The copper neck of a robot's welding torch is live and wrapped in a glass sleeve 13.4 mm across; it needs a hard outer skin that takes spatter, heat and knocks and is itself dead. Counting along the neck from the face where it plugs in, a live brass holder ends at 22 mm, an insulating cone of 16 mm bore reaches from 5.5 to 57 mm, and the neck bends by 45° at a radius of 50 mm from 109 mm on; 24 mm after the bend the skin meets a stop in a PTFE seat, whose 16 mm socket is 8 mm deep. The neck is bent with its layers already on it. Make 1,000 a year.

Spatter, heat and knocks point to stainless steel 304, and the shape is simply a tube. The standard size of 15.875 mm (5/8 inch) fits the 16 mm bores at both ends; a wall of 1.2 mm leaves a 13.475 mm bore, which just slides over the glass sleeve.

The tube starts 30 mm from the plug's face. That is 8 mm clear of the live holder, and still 27 mm inside the insulating cone. At the other end it stops in the PTFE seat. Glass, cone and seat thus keep it off all live metal.

It is cut to about 142 mm: 79 straight, 39 round the bend and 24 beyond. It goes on straight and is bent together with copper and sleeve, so the layers stay concentric. The radius is 3.1 times the tube's diameter, which the supported tube takes without folding.

The part in FreeCAD (millimetres):

```python
"""Neck jacket.

x runs along the neck from a point 48 mm behind the face where it plugs in; the neck bends down, toward -z.
"""

import math
import FreeCAD as App
import Part
from FreeCAD import Vector


def polar(radius, angle, u=0, v=0):
    return u + radius * math.cos(math.radians(angle)), v + radius * math.sin(math.radians(angle))


NECK_KNEE = 157
NECK_R = 50
NECK_BEND = 45
NECK_TAIL = 38
JACKET = (15.875, 1.2, 78, 14)


def disc(radius, x):
    return Part.Face(Part.Wire(Part.makeCircle(radius, Vector(x, 0, 0), Vector(1, 0, 0))))


def neck_layer(d, wall, start, short):
    ring = disc(d / 2, start).cut(disc(d / 2 - wall, start)).Faces[0]
    run = ring.extrude(Vector(NECK_KNEE - start, 0, 0))

    knee = ring.translated(Vector(NECK_KNEE - start, 0, 0))
    centre = Vector(NECK_KNEE, 0, -NECK_R)
    axis = Vector(0, 1, 0)
    bend = knee.revolve(centre, axis, NECK_BEND)

    u, w = polar(NECK_TAIL - short, -NECK_BEND)
    tail = knee.rotated(centre, axis, NECK_BEND).extrude(Vector(u, 0, w))
    return run.fuse([bend, tail]).removeSplitter()


result = neck_layer(*JACKET)
Part.show(result)
```
